- Takes a hydraulic motor's torque to a track sprocket and keeps the chain's pull off the motor.
- Datum: the shaft's inboard end.
- Motor shaft: 32 mm, with a 10 mm key, enters from inboard to 50 mm.
- Two 6207 bearings (35 x 72 x 17 mm): at 62 to 79 and 111 to 128 mm, with a loose spacer between their inner rings.
- Housing bore round the inboard end: 72 mm.
- Sprocket hub: bore 35 mm with a 10 mm keyway, from 128 to 202 mm; it must be drawn tight from outboard and come off for service.
- Sprocket middle at 168 mm: 5.9 kN across the shaft.
- Torque 450 N m, 590 at peak, both ways, at 95 rpm.
- 1,000 a year.

The motor's shaft has to end inside this one, so the inboard end is a 56 mm sleeve with a 32.03 mm bore and a slotted keyway. That leaves 8.7 mm of wall over the keyway and passes the 72 mm housing. The last 4 mm of the bore, from 49 to 53 mm, are recessed to 41 mm across, as run-out for the slotting tool. In a plain bore the keyway would end blind, for its corners lie on a 39.9 mm circle, 3.9 mm outside the bore's wall. The recess still leaves 7.5 mm of wall.

A 45 mm step stops the first bearing. The bearing seats are ground to 35.01 mm, and the hub's seat to 34.95, so that the hub slides on.

The weakest section is the start of the hub's key seat. With 5 mm milled away I count it as 30 mm round. The chain bends it with 5.9 kN x 28 mm = 165 N m, or 62 MPa, and the peak torque adds 111 MPa of shear. Together that is about 200 MPa before the notch. The load reverses, so I choose 42CrMo4, with a yield of some 650 MPa when tempered.

The M20 thread starts 4 mm inside the hub, so its nut clamps hub, rings and spacer against the step. It has to be a flange nut, 42.8 mm across: a plain one is 34.6 mm over its corners and would slip into the hub's bore.

The model, in build123d:

```python
"""Drive shaft. z runs outboard, and the inboard end lies at z = 252."""

from build123d import *

KEY_W, KEY_H, KEY_DEEP = KEY = (10, 8, 5)  # DIN 6885 for shafts over 30: width, height, depth of the seat
KEY_HUB = 3.3
DRIVE_SHAFT = [(56, 252, 311), (45, 311, 314), (35.01, 314, 380), (34.95, 380, 450), (20, 450, 484)]
DRIVE_SOCKET = [(32.03, 252, 301), (41, 301, 305)]  # the recess gives the slotting tool its run-out
DRIVE_KEY = (392, 448)


def contour(steps, inside=False, edge=0.5):
    """(radius, z) along a row of steps, with a lead-in chamfer on every outside corner."""
    way, points = -1 if inside else 1, []
    for k, (d, z0, z1) in enumerate(steps):
        for z, other, on in ((z0, k - 1, 1), (z1, k + 1, -1)):
            rise = way * (d - steps[other][0]) / 2 if 0 <= other < len(steps) else edge * 2
            corner = [(d / 2 - way * edge, z), (d / 2, z + on * edge)] if rise > edge * 1.5 and edge else [(d / 2, z)]
            points += corner[::on]
    return points


def spun(points):
    """Revolves a (radius, z) outline about z."""
    with BuildSketch(Plane.XZ, mode=Mode.PRIVATE) as section:
        Polygon(*points, align=None)
    return Solid.revolve(section.sketch.face(), 360, Axis.Z)


def turned(steps, bore=(), edge=0.5):
    """A turned body; a bore that doesn't run through starts at the low end."""
    low, high = steps[0][1], steps[-1][2]
    if not bore:
        return spun(contour(steps, edge=edge) + [(0, high), (0, low)])
    inner = contour(bore, True, edge)
    if bore[-1][2] < high:
        inner = inner[:-2] + [(bore[-1][0] / 2, bore[-1][2]), (0, bore[-1][2]), (0, high)]
    return spun(contour(steps, edge=edge) + inner[::-1])


def brick(x, y, z, radius=0):
    """A block between limits; radius rounds all its edges."""
    block = Solid.make_box(x[1] - x[0], y[1] - y[0], z[1] - z[0], Plane((x[0], y[0], z[0])))
    return block.fillet(radius, block.edges()) if radius else block


def key_seat(d, span, turns=(0,), size=KEY):
    """Mills round-ended key seats in a shaft, so many degrees round from +x."""
    width, _, deep = size
    with BuildSketch(Plane.YZ.offset(d / 2 - deep), mode=Mode.PRIVATE) as seat:
        with Locations((0, sum(span) / 2)):
            SlotOverall(span[1] - span[0], width, rotation=90)
    for turn in turns:
        extrude(seat.sketch.rotate(Axis.Z, turn), amount=deep + 5, mode=Mode.SUBTRACT)


def keyway(d, z0, z1, width=KEY_W, deep=KEY_HUB):
    add(brick((0, d / 2 + deep), (-width / 2, width / 2), (z0, z1)), mode=Mode.SUBTRACT)


with BuildPart() as shaft:
    add(turned(DRIVE_SHAFT, DRIVE_SOCKET))
    keyway(32, DRIVE_SOCKET[0][1], DRIVE_SOCKET[0][2] + 1)  # on into the recess
    key_seat(35, DRIVE_KEY)

result = shaft.part
```
